- Two of these hold the servo that works the mouth of an animatronic hat, one at each end of its case.
- Datum: the deck's top, and the middle of the servo's case, which lies 27 mm above it with its long side level.
- Servo: case 40.5 × 20 mm; mounting ears 53 mm long overall and 2.5 mm thick, with 4.4 mm holes on 48 × 10 mm. The ears bear flat on the brackets.
- Deck: 5 mm plywood, which can be slotted.
- A jaw's back edge swings to within 34.8 mm of the servo's middle, at one end.
- Load: 1 N m at stall about an axis square to the ears. Over the 48 mm pitch that is 21 N up or down on each bracket.
- The servo must come out with hand tools.
- Two a year, used indoors.

At stall each bracket sees 21 N in its own plane, so a flat upright plate is enough. It is 5 mm plywood, cut by laser, with the two screw holes drilled 3.4 mm for M3.

The plate is an L. Its column stands beside the case and takes the ear; its toe runs under the case, to 6 mm from the middle, and lengthens the glued foot. The cut-out leaves 0.25 mm round the case and is open at the top. The outer edge ends at 33 mm, 1.8 mm short of the jaw's sweep.

A 12 mm tab goes through the deck, 20 mm from the servo's middle and so almost under the screws. Because the plate is flat, the same piece turned round serves the other end. The narrowest wood, between screw hole and cut-out, is 1.8 mm; the ear clamped against it backs it up.

CAD program (FreeCAD, mm):

```python
"""Servo bracket, drawn lying flat: x runs outward from the servo's middle, y up from the deck's top."""

import FreeCAD as App
import Part
from FreeCAD import Vector

PLY = 5
LEAD_IN = 0.5  # chamfer on the tabs
M3_CLEAR = 3.4
POST_R = 6.5
SERVO_L = 40.5
SERVO_W = 20
SERVO_Z = 27
SERVO_PITCH = (48, 10)
BRACKET_REACH, BRACKET_H = 33, 36.5
BRACKET_TOE, BRACKET_TAB, BRACKET_TAB_AT = 6, 12, 20
BRACKET_PLAY = 0.25


def tab(width):
    """A tab that hangs from the origin through one sheet, with its lead-in."""
    x = width / 2
    outline = Part.makePolygon([
        Vector(-x, 0, 0),
        Vector(-x, -PLY + LEAD_IN, 0),
        Vector(-x + LEAD_IN, -PLY, 0),
        Vector(x - LEAD_IN, -PLY, 0),
        Vector(x, -PLY + LEAD_IN, 0),
        Vector(x, 0, 0),
        Vector(-x, 0, 0),
    ])
    return Part.Face(outline).extrude(Vector(0, 0, PLY))


tenon = tab(BRACKET_TAB)
bracket = Part.makeBox(BRACKET_REACH - BRACKET_TOE, BRACKET_H, PLY, Vector(BRACKET_TOE, 0, 0))
corner = Vector(BRACKET_REACH, BRACKET_H, PLY / 2)
bracket = bracket.makeFillet(POST_R, [e for e in bracket.Edges if e.CenterOfMass.distanceToPoint(corner) < 0.01])

servo_l = SERVO_L + 2 * BRACKET_PLAY
servo_w = SERVO_W + 2 * BRACKET_PLAY
bracket = bracket.cut(Part.makeBox(servo_l, servo_w, PLY, Vector(-servo_l / 2, SERVO_Z - servo_w / 2, 0)))
bracket = bracket.fuse(tenon.translated(Vector(BRACKET_TAB_AT, 0, 0))).removeSplitter()

for k in (-1, 1):
    at = Vector(SERVO_PITCH[0] / 2, SERVO_Z + k * SERVO_PITCH[1] / 2, -1)
    bracket = bracket.cut(Part.makeCylinder(M3_CLEAR / 2, PLY + 2, at))

result = bracket
Part.show(result)
```
